Half of a gripper finger's middle phalanx, on the positive side of a lengthwise seam at z = 0. Origin on the knuckle axis; tip axis at y 40; x toward the palm.

- Knuckle: bush 5.5 mm outside, z 1.7 to 4.2. The neighbouring phalanx has a boss round the axle from z 4.4 and a lug of radius 10 from z 7 to 9.5. Its back wall, 8.7 to 10 mm from the knuckle axis, reaches down to the seam.
- A 3 mm coupler on the seam pushes a 2.5 mm pin at (−2.75, −4.76) with 1050 N, shared by both halves.
- Swing: 90°, between two stops on the neighbour. Open: its back edge, on a ray 138° from x. Closed: its flat palm face, 8.5 mm from the knuckle axis.
- Tip: 3 mm pin, fixed here. The tip fills z ±6.8 round it.
- A link 2 mm thick at z 5.8 runs from (−2.85, 5.84) to (5.45, 46.26) when open, and moves as the finger curls.
- Two M1.6 screws, headed on this side, join the halves at (−2.2, 33.5) and (5, 17).
- Rubber pad on the palm side: 2 mm peg at y 20.5, z 3.5.

The fingertip takes 70 N. 600 a year.

At the knuckle this piece must be narrow, and at the tip it must be a fork. Both are easy to mill from the seam and the side, so it is cut from 7075 and anodised.

The tongue reaches z 4.2 and leaves 0.2 mm to the neighbour's boss. Above it the body widens to 9 mm, cut back to radius 10.5 round the lug. A lane 1.7 mm deep lets the coupler in. The lever pin bears on about 2 mm of metal: 525 / (2.5 × 2) = 105 MPa.

A heel on the back, out to radius 11.8, lands on the open stop. The lower edge on the palm side is angled to lie flat on the neighbour after 90°. Both stops have a round relief at their root.

The link's room is 7 mm deep, so the side wall and the tip lug are 2 mm thick. The lug has 2.2 mm of metal round its pin. The screw heads sink 1.7 mm. The pins slide in with 0.02 mm of play and are bonded.

CAD program (build123d, mm):

```python
"""Middle right."""

import math
from functools import cache
from build123d import *

def polar(radius, angle, centre=(0, 0)):
    return centre[0] + radius * math.cos(math.radians(angle)), centre[1] + radius * math.sin(math.radians(angle))


CLEARANCE = {1.6: 1.8, 2: 2.2, 2.5: 2.7, 3: 3.4, 6: 6.6}
COUNTERBORE = {1.6: 3.2, 2: 4.1, 6: 10.4}
LEAD_IN = 0.3
SEAM = 0.3  # width of the groove along the seam; each half is chamfered by half of it
BONDED = 0.02  # in 7075, which would crack under a press fit, pins slide in and take retaining compound
MIDDLE = 40
PROXIMAL_LEAN = 42
MIDDLE_LEAN = 27
KNUCKLE_RANGE = 90
MIDDLE_HALF = 9
ROOM_HALF = 7
TONGUE_HALF = 4.2
LANE_HALF = 1.7
EDGE = 0.8  # chamfer round the sides of the phalanges
LUG_R = 10
PROXIMAL_FACE = 8.5
STOP_ANGLE = 123
TONGUE_R, TIP_LUG_R, MIDDLE_FACE, MIDDLE_BLOCK_TO, HEEL_R = 8.5, 3.7, 7.5, 28.6, 11.8
MIDDLE_SCREWS = [(-2.2, MIDDLE - 6.5), (5, 17)]
FINGER_SCREW_SUNK = 1.7
PEG_D = 2
PEG_Z = 3.5
PEG_HOLE = 2
MIDDLE_PEG = 20.5
KNUCKLE_BUSH = 5.5
TIP_PIN = 3
TIP_PIN_LEAD = 0.5
LINK_PIN = 2.5
PIN_SEAT = LINK_PIN + BONDED
LEVER_R = 5.5
LEVER_ANGLE = 225
KNUCKLE_BEND = PROXIMAL_LEAN - MIDDLE_LEAN
MIDDLE_LEVER_PIN = polar(LEVER_R, LEVER_ANGLE + KNUCKLE_BEND)
HANGING = (Align.CENTER, Align.CENTER, Align.MAX)


def rounded(*corners):
    """An outline through corners (x, y) or (x, y, radius)."""
    with BuildSketch() as outline:
        Polygon(*[corner[:2] for corner in corners], align=None)
        for x, y, *radius in corners:
            if radius:
                fillet(outline.vertices().sort_by_distance((x, y, 0))[0], radius[0])
    return outline.sketch


def wrapped(*circles):
    """An outline drawn taut, anticlockwise, round circles (x, y, radius); a negative radius is a hollow, 0 a sharp corner."""
    spans = []
    for (x0, y0, r0), (x1, y1, r1) in zip(circles, circles[1:] + circles[:1]):
        normal = math.degrees(math.atan2(y1 - y0, x1 - x0) - math.acos((r0 - r1) / math.hypot(x1 - x0, y1 - y0)))
        spans.append((polar(r0, normal, (x0, y0)), polar(r1, normal, (x1, y1)), polar(1, normal + 90)))
    with BuildSketch() as outline:
        with BuildLine():
            for (start, end, heading), (onward, _, _) in zip(spans, spans[1:] + spans[:1]):
                Line(start, end)
                if math.dist(end, onward) > 1e-6:
                    TangentArc(end, onward, tangent=heading)
        make_face()
    return outline.sketch


def mouths(spots, z, way=1):
    """Mouths of upright holes, on a face that looks up (1) or down (-1)."""
    return [Plane(origin=(x, y, z), z_dir=(0, 0, way)) for x, y in spots]


def bore(places, diameter, depth, lead=0):
    """Holes in the piece that is being built, with a 45 degree lead-in."""
    with Locations(*places):
        Cylinder(diameter / 2, depth, align=HANGING, mode=Mode.SUBTRACT)
        if lead:
            Cone(diameter / 2, diameter / 2 + lead, lead, align=HANGING, mode=Mode.SUBTRACT)


def counterbore(places, size, seat, depth):
    bore(places, COUNTERBORE[size], seat)
    bore(places, CLEARANCE[size], depth)


def end_edges(part, end, axis=Axis.Z):
    """The rim of the lowest (0) or highest (-1) face."""
    return part.faces().sort_by(axis)[end].outer_wire().edges()


@cache
def middle_shell():
    """What the two halves of the middle phalanx share; the seam lies on z = 0."""
    stop, closed = STOP_ANGLE + KNUCKLE_BEND, KNUCKLE_BEND + KNUCKLE_RANGE
    # The lower edge, from throat to chin, lands flat on the proximal phalanx as the closed stop
    chin = (MIDDLE_FACE, (PROXIMAL_FACE - MIDDLE_FACE * math.cos(math.radians(closed))) / math.sin(math.radians(closed)))
    throat, relief = (polar(along, closed - 90, polar(PROXIMAL_FACE - back, closed)) for along, back in ((7.45, 1.6), (5.6, 0.5)))
    with BuildPart() as shell:
        with BuildSketch():
            add(wrapped((0, 0, TONGUE_R), (*throat, -1.6), (*chin, 0), (MIDDLE_FACE - 1.2, MIDDLE_BLOCK_TO - 0.6, 1.2), (4.6, MIDDLE - 6.4, -2.5),
                        (0, MIDDLE, TIP_LUG_R), (*polar(HEEL_R, stop), 0), (*polar(TONGUE_R + 0.1, stop), 0)))
        extrude(amount=MIDDLE_HALF)
        chamfer([edge for edge in end_edges(shell, -1) if edge.center().Y > chin[1]], EDGE)
        chamfer([edge for edge in end_edges(shell, 0) if edge.center().Y > chin[1]], SEAM / 2)
        bore(mouths([polar(1.6, stop + 90, polar(TONGUE_R, stop))], MIDDLE_HALF), 3.2, MIDDLE_HALF)  # relief at the open stop
        bore(mouths([(0, 0)], MIDDLE_HALF), 2 * LUG_R + 1, MIDDLE_HALF - TONGUE_HALF)
        bore(mouths([relief], MIDDLE_HALF), 4, MIDDLE_HALF - TONGUE_HALF)  # relief at the closed stop
        with BuildSketch():  # way of the links
            add(rounded((-7.3, 8.4, 1.6), (0.2, 8.4, 1.6), (2.5, 17, 5), (5.9, 25.2, 5), (7.2, MIDDLE - 9), (7.2, MIDDLE + 5), (-6, MIDDLE + 5),
                        (-6, MIDDLE - 4), (-0.1, MIDDLE - 4, 1.5), (-0.1, MIDDLE - 8.6, 1.5), (-3.8, MIDDLE - 10, 1.6)))
        extrude(amount=ROOM_HALF, mode=Mode.SUBTRACT)
        with BuildSketch():  # fork for the coupler
            Polygon((-LUG_R, 0), (-LUG_R, -LUG_R), (LUG_R, -LUG_R), polar(LUG_R, 14), (0, 0), align=None)
        extrude(amount=LANE_HALF, mode=Mode.SUBTRACT)
        bore(mouths([(0, 0)], TONGUE_HALF), KNUCKLE_BUSH, TONGUE_HALF, LEAD_IN)
        bore(mouths([MIDDLE_LEVER_PIN], LANE_HALF, -1), PIN_SEAT, TONGUE_HALF, LEAD_IN)
        bore(mouths([(0, MIDDLE)], MIDDLE_HALF), TIP_PIN + BONDED, MIDDLE_HALF, TIP_PIN_LEAD)
        bore([Plane(origin=(MIDDLE_FACE, MIDDLE_PEG, PEG_Z), z_dir=(1, 0, 0))], PEG_D, PEG_HOLE)
    return shell.part


with BuildPart() as shell:
    add(middle_shell())
    counterbore(mouths(MIDDLE_SCREWS, MIDDLE_HALF), 1.6, FINGER_SCREW_SUNK, MIDDLE_HALF)

result = shell.part
```
